This shelf carries a 45 kg air breaker in its 35 kg cradle. Positions are from the section's left and the frame's front.

It goes between posts at 27 mm and a partition at 584.5 mm, a gap that varies by about 1 mm as the frame is welded. A rear wall stands at 430 mm. Fixing points on both sides are 25 and 405 mm deep, 25 mm below the deck: ST6.3 on the right, through the partition into the posts behind it, and screws with an 8 mm shoulder on the left.

Two cross beams under the cradle are welded to the deck, from 32 to 579.5 mm. With the breaker drawn out 396 mm, the front fixings carry about 0.95 kN together and the rear ones are pulled up.

Through the deck pass a 30 × 10 mm earth bar at (155, 65), a grommet for a 20 mm hole at (521, 190), and a door stay. The stay, a 6 mm rod with a 10 mm head, slides 30 mm deep from 514.6 to its stop at 272.4 mm. 400 a year.

The cross beams bring the weight to within 5 mm of the shelf's sides, so the deck hardly bends and the side flanges do the work. They are 34 mm deep, which leaves 4.75 mm of steel under the left-hand holes, 25 mm below the deck.

The shelf is laser-cut and folded from 2 mm galvanised DX51D. It is 556 mm wide, 1.5 mm less than the gap. On the right, 7 mm holes let the ST6.3 screws clamp it and the partition to the posts behind. On the left, 8.5 mm holes float on the shoulders, so a frame that is slightly wide or narrow does not strain it.

The breaker stands right of centre, so the front right screw takes 58% of the 0.95 kN: 550 / (6.3 × 2) = 44 N/mm² in bearing. An 11 mm lip stiffens the front edge.

The earth bar's window leaves 2 mm all round. The stay's slot is 6.5 mm wide, stops the door with its left end and opens to 11 mm at the right for the head.

The model, in FreeCAD:

```python
"""Breaker shelf. The cradles' earth bar and the cables of their interlock pass through it."""

import math
import FreeCAD as App
import Part
from FreeCAD import Vector

Z = Vector(0, 0, 1)
SHEET, THIN = 2, 1.5
FIT_GAP = 1.5  # what is folded to go between two welded members is so much short, and floats on shoulder screws at that end
SHOULDER_HOLE = 8.5
GRID = 20
POST_WEB, POST_LEG = 50, 25
LEFT_WEB, MID_WEB = SHEET + POST_LEG, 586
WALL_Y = 430  # rear face of the middle row of uprights
POST_YS = (POST_WEB / 2, WALL_Y - POST_WEB / 2)
SHELF_TOP, SHELF_LIP, SHELF_LEG = 5, 11, 34
CABLE_WALL_X = MID_WEB - THIN
CLEAR_6_3 = 7
FACE_Y = -22
DOOR_EDGE = 10
HINGE_IN = 7
HINGE_X, HINGE_Y = DOOR_EDGE + HINGE_IN, FACE_Y + HINGE_IN
STAY_ARM, STAY_LENGTH = 170, 330  # from the hinge to the door's lug, and from there to the slot
STAY_D = 6
STAY_HEAD = (10, 2)
STAY_PLAY = 0.5
STAY_SLOT_Y = 30
STAY_LUG_Y = -10
ACB_X = 349
CRADLE_W = 324
INTERLOCK = (20, 140, 70)
INTERLOCK_AT = Vector(ACB_X + (CRADLE_W + INTERLOCK[0]) / 2, 190, 0)
BAR_T = 10
PE_W = 30
CRADLE_PE_X = 155
LEAD_GROMMET = (20, 15)


def window(x, y, width, height, radius, depth=30):
    """A rounded rectangular cutter with its middle at x, y."""
    box = Part.makeBox(width, height, 2 * depth, Vector(x - width / 2, y - height / 2, -depth))
    upright = [e for e in box.Edges if e.BoundBox.ZLength > depth]
    return box.makeFillet(radius, upright)


def drill(diameter, points, axis=Z, depth=30):
    """Holes that reach depth to both sides of a plane."""
    return [Part.makeCylinder(diameter / 2, 2 * depth, p - axis * depth, axis) for p in points]


def flange(start, end, height, t, outer):
    """A square bend of that outer radius with its leg, on the edge from start to end of a flat that lies to its left."""
    run = end - start
    out = run.cross(Z).normalize()

    def at(across, down):
        return start + out * across - Z * down

    inner = outer - t
    s = math.sqrt(0.5)
    bend = Part.Arc(at(0, 0), at(outer * s, outer - outer * s), at(outer, outer)).toShape()
    leg = Part.makePolygon([at(outer, outer), at(outer, height), at(inner, height), at(inner, outer)])
    inside = Part.Arc(at(inner, outer), at(inner * s, outer - inner * s), at(0, t)).toShape()
    close = Part.makeLine(at(0, t), at(0, 0))
    section = Part.Face(Part.Wire([bend] + leg.Edges + [inside, close]))
    return section.extrude(run)


def pan(x0, y0, x1, y1, t, left=0, right=0, low=0, high=0):
    """A sheet of these outside sizes, with a flange of the given height on each named edge; the inside radius is t."""
    outer = 2 * t
    x0, y0, x1, y1 = x0 + outer * bool(left), y0 + outer * bool(low), x1 - outer * bool(right), y1 - outer * bool(high)
    flat = Part.makeBox(x1 - x0, y1 - y0, t, Vector(x0, y0, -t))
    corners = [Vector(x, y, 0) for x, y in ((x0, y0), (x1, y0), (x1, y1), (x0, y1), (x0, y0))]
    flanges = [
        flange(start, end, height, t, outer)
        for start, end, height in zip(corners, corners[1:], (low, right, high, left))
        if height
    ]
    return flat.multiFuse(flanges).removeSplitter()


def stay_travel():
    """How far from the section's side a stay's sliding leg stands with the door shut, and open 90 degrees."""
    lugs = ((HINGE_X + STAY_ARM, STAY_LUG_Y), (HINGE_X + STAY_LUG_Y - HINGE_Y, HINGE_Y - STAY_ARM))
    return [x + math.sqrt(STAY_LENGTH**2 - (STAY_SLOT_Y - y) ** 2) for x, y in lugs]


def stay_slot():
    """The slot whose end stops a door; the stay's head drops in at the other end."""
    shut, wide = stay_travel()
    width, entry = STAY_D + STAY_PLAY, STAY_HEAD[0] + 2 * STAY_PLAY
    r, head_r = width / 2, entry / 2

    def at(x, y):
        return Vector(x, STAY_SLOT_Y + y, -2 * SHEET)

    # the funnel's sides run towards the top and bottom of the entry, and meet its circle just before
    funnel_x = shut - 2 * entry
    lean = math.atan2(head_r - r, 2 * entry)
    meet_x, meet_y = shut - head_r * math.sin(2 * lean), head_r * math.cos(2 * lean)

    lower = Part.makePolygon([at(wide, -r), at(funnel_x, -r), at(meet_x, -meet_y)])
    head = Part.Arc(at(meet_x, -meet_y), at(shut + head_r, 0), at(meet_x, meet_y)).toShape()
    upper = Part.makePolygon([at(meet_x, meet_y), at(funnel_x, r), at(wide, r)])
    stop = Part.Arc(at(wide, r), at(wide - r, 0), at(wide, -r)).toShape()
    outline = Part.Wire(lower.Edges + [head] + upper.Edges + [stop])
    return Part.Face(outline).extrude(Z * (4 * SHEET))


def make_shelf(t):
    """Screwed tight on the right, it floats on the left; it has the slot for a door's stay."""
    shelf = pan(LEFT_WEB + FIT_GAP, 0, CABLE_WALL_X, WALL_Y - 1, t, left=SHELF_LEG, right=SHELF_LEG, low=SHELF_LIP)
    cutters = [stay_slot()]
    for x, hole in ((LEFT_WEB, SHOULDER_HOLE), (CABLE_WALL_X, CLEAR_6_3)):
        cutters += drill(hole, [Vector(x, y, -SHELF_TOP - GRID) for y in POST_YS], Vector(1, 0, 0))
    return shelf.cut(cutters)


PE_Y = POST_WEB + BAR_T

part = make_shelf(SHEET)
part = part.cut(
    [window(CRADLE_PE_X, PE_Y + BAR_T / 2, PE_W + 4, BAR_T + 4, 2)]
    + drill(LEAD_GROMMET[0], [INTERLOCK_AT])
)

result = part
Part.show(result)
```
